- A coloured band round the base of a walking robot. It makes the low base easy to see, and should show at a glance on which side the patient walks (+x).
- It lies on a black plastic skirt. At 58 mm above the floor the skirt's plan has three arcs of 160.7 mm radius at 0°, 120° and 240°, and three of 328.7 mm between them, all from three centres 97 mm from the middle. The skirt leans inward by 3°.
- Below: a rubber bumper ends at 58 mm and stands 2.4 mm off the skirt.
- Above: the skirt's shoulder starts to round at 125 mm; on the -x side a hood starts at 100 mm.
- Knocks from shoes and chair legs, daily wiping. 30 a year.

Polycarbonate takes knocks that would crack acrylic, and sheet coloured right through needs no paint to scratch off. It must be opaque: a see-through tint would look almost black on this skirt. Vacuum forming suits a closed ring of this size at thirty a year, and the skirt's 3° lean is also the draft that the mould needs.

As the skirt narrows upward, the ring goes on from above. I leave 0.1 mm for adhesive. The lean makes the height sensitive to size: if the forming shrinks 0.1% too much, it is 0.24 mm small in half width and sits 0.24 / tan 3° = 4.6 mm too high. So each ring is formed with 10 mm to spare at both edges, set on its skirt over 0.1 mm shims before the bumper and the hood go on, and marked there for both cuts. The wall is 2.1 mm, so the face ends 0.2 mm behind the bumper's and has no exposed lower edge to catch a shoe.

The lower edge is level at 58 mm. The upper edge, cut on the router, is level at 88 mm over most of the base, 12 mm below the hood. Toward +x it sweeps up to 124 mm, through curves of 120 mm radius. That marks the patient's side, and stops just short of the rounded shoulder.

The part in FreeCAD (millimetres):

```python
"""Band."""

import math
import FreeCAD as App
import Part
from FreeCAD import Vector

WIDTH = 506
LOBE = 97  # the base is a figure of constant width, drawn from three centres at this radius
LOBE_RISE = LOBE * (1 - math.sqrt(3) / 2)
DRAFT = math.tan(math.radians(3))
BAND_T = 2.1
GLUE_GAP = 0.1
BUMPER_TOP = 58
SKIRT_Z = 52
SKIRT_HALF = 245
BAND_TOP, BAND_CREST, BAND_RISE_X = 88, 124, (85, 205)
Z = Vector(0, 0, 1)


def polar(r, angle):
    return r * math.cos(math.radians(angle)), r * math.sin(math.radians(angle))


def round_the_base(*corners):
    """A section (half width, height) carried round the six arcs of the base's plan."""
    points = [Vector(half + LOBE_RISE, 0, z) for half, z in corners]
    face = Part.Face(Part.makePolygon(points + points[:1]))
    face, arcs = face.rotated(Vector(LOBE, 0, 0), Z, -30), []
    for centre in (0, 240, 120, 0, 240, 120):
        pivot = Vector(*polar(LOBE, centre), 0)
        arcs.append(face.revolve(pivot, Z, 60))
        face = face.rotated(pivot, Z, 60)
    return arcs[0].multiFuse(arcs[1:])


def skirt_half(z):
    return SKIRT_HALF - (z - SKIRT_Z) * DRAFT


def band_edge():
    """Side view of the coloured band: level, then sweeping up on the patient's side."""
    corners = [(-WIDTH, BUMPER_TOP), (WIDTH, BUMPER_TOP), (WIDTH, BAND_CREST), (BAND_RISE_X[1], BAND_CREST), (BAND_RISE_X[0], BAND_TOP), (-WIDTH, BAND_TOP)]
    points = [Vector(x, -WIDTH, z) for x, z in corners]
    side = Part.Face(Part.makePolygon(points + points[:1])).extrude(Vector(0, 2 * WIDTH, 0))
    bends = (Vector(BAND_RISE_X[1], 0, BAND_CREST), Vector(BAND_RISE_X[0], 0, BAND_TOP))
    edges = [e for e in side.Edges if any((e.CenterOfMass - bend).Length < 0.01 for bend in bends)]
    return side.makeFillet(120, edges)


low, high = BUMPER_TOP - 1, BAND_CREST + 1
band = round_the_base(*[(skirt_half(z) + GLUE_GAP + t, z) for z, t in ((low, 0), (low, BAND_T), (high, BAND_T), (high, 0))])
band = band.common(band_edge())

result = band.removeSplitter()
Part.show(result)
```
